A serving robot rolls on two drive wheels and two swivel castors, and this part fills the height between each castor and the chassis. The chassis is a flat 5 mm steel plate with its underside 130 mm above the floor. The castor stands 100 mm high; its top plate measures 77 x 67 mm, with four 8.2 mm holes at 61.5 x 51.5 mm, the longer side across the robot. Up to 650 N comes in at the wheel's contact, which circles 30 mm off the swivel axis. A battery drawer slides over the plate, so nothing may stand above it. The floor is mopped daily. We need 120 a year.

The gap is 130 - 100 = 30 mm, so the part is a block of that height. It is sawn from 6061-T6 flat bar, then drilled and tapped, with no milling.

In plan it measures 70 x 80 mm, 1.5 mm more than the castor's plate all round. It reaches at least 35 mm from the swivel axis, and the wheel's contact never lies more than 30 mm out. The weight therefore stays inside the block's footprint and does not pry it off the chassis. A push along the floor, as at a door sill, can, for it acts 130 mm below the plate. Half the load, 325 N, makes 42 N m there and pulls on each of the two M6 screws with 640 N at most; once tightened, each clamps with several kN.

Four M8 threads take the castor from below. Two M6 threads, 40 mm apart, take countersunk screws from above, whose heads lie flush in the plate under the drawer. All six holes go right through, so there are no blind threads to clean, and the 30 mm depth gives far more thread than the screws use.

The part in build123d (millimetres):

```python
"""Castor riser. It stands on the castor's top plate at z = 0, 100 mm above the floor; the swivel axis is x = y = 0, and y lies across the robot."""

from build123d import *

BASE_Z = 130
RISER, RISER_SCREW_PITCH = (70, 80), 40
LOW = (Align.CENTER, Align.CENTER, Align.MIN)
SIDES = (-1, 1)  # left, right


def grid(dx, dy):
    return [(i * dx / 2, j * dy / 2) for i in SIDES for j in SIDES]


def pair(pitch):
    return [(0, side * pitch / 2) for side in SIDES]


CASTOR_H = 100  # total height, floor to plate top
CASTOR_HX = 61.5  # bolt holes apart, along the plate's length
CASTOR_HY = 51.5  # bolt holes apart, along its width

with BuildPart() as riser:
    Box(*RISER, BASE_Z - CASTOR_H, align=LOW)
    with Locations(*grid(CASTOR_HY, CASTOR_HX)):
        Hole(8 / 2)
    with Locations(*pair(RISER_SCREW_PITCH)):
        Hole(6 / 2)

result = riser.part
```
